At both ends of its travel, a robot's elbow is stopped by a lug that swings against a steel pin, and this part softens the blow. The pin stands 20 mm out of a flat face, the datum. It is 19.96 mm across up to 17 mm, and its head above that is 22 mm across. The lug strikes the side of the pin square, from either direction, over the height from 4 to 20 mm. In normal work it comes no closer than 18.7 mm to the pin's axis. The drive can press with 960 N m at 107 mm radius, or 9 kN. Oil and dust are present. One robot has one, so 300 a year are needed.

Blows come from two sides, so a round sleeve serves both and needs no alignment. At 32 mm across it stays 2.7 mm clear of the lug in normal work and puts about 6 mm of rubber ahead of the pin's shank. Ahead of the head, the steel that the lug would reach first, there is less: 4.3 mm, thinning to 2.5 mm at the chamfered top. NBR tolerates the oil.

The bore is 19.5 mm, so the sleeve is stretched over the pin and grips it. Its top 3 mm widen to 22.5 mm and more, so the pin's head sinks in and holds the pad down. The full 20 mm height covers everything that the lug can touch.

It is pressed in a two-plate mould. The outside narrows by 1 mm toward the top so that it releases, and a chamfer rounds off the exposed edge.

The part in build123d (millimetres):

```python
"""Elbow pad."""

import math
from collections import namedtuple
from build123d import *

def turned(profile):
    """A round solid on z from (diameter, z) points."""
    with BuildPart() as piece:
        with BuildSketch(Plane.XZ):
            Polygon(*[(d / 2, z) for d, z in profile], align=None)
        revolve(axis=Axis.Z)
    return piece.part


def broken(profile):
    """A profile whose points (diameter, z, size) have become chamfers."""
    out = []
    for k, (d, z, *size) in enumerate(profile):
        for other in (profile[k - 1], profile[(k + 1) % len(profile)]) if size else ():
            share = size[0] / math.hypot((other[0] - d) / 2, other[1] - z)
            out.append((d + (other[0] - d) * share, z + (other[1] - z) * share))
        if not size:
            out.append((d, z))
    return out


ELBOW_PAD_D = 32
ELBOW_PAD_H = 20
STRETCH = 0.5  # a pad's bore under the pin that it grips
PIN_D = 20
PIN_HEAD = (22, 3)
Round = namedtuple("Round", "outside inside")


def section(shape):
    """The closed profile of a round piece, with its chamfers."""
    return broken([*shape.outside, *(shape.inside or [(0, shape.outside[0][1]), (0, shape.outside[-1][1])])[::-1]])


def pad_shape(d, h, core, core_h, head):
    """Rubber round a steel core, whose head holds it down."""
    head_d, head_h = head
    return Round([(d, 0), (d - 1, h, 1.5)], [(core, 0), (core, core_h - head_h), (head_d + 0.5, core_h - head_h), (head_d + 1, h)])


ELBOW_STOP_PAD = pad_shape(ELBOW_PAD_D, ELBOW_PAD_H, PIN_D - STRETCH, ELBOW_PAD_H, PIN_HEAD)

with BuildPart() as pad:
    add(turned(section(ELBOW_STOP_PAD)))

result = pad.part
```
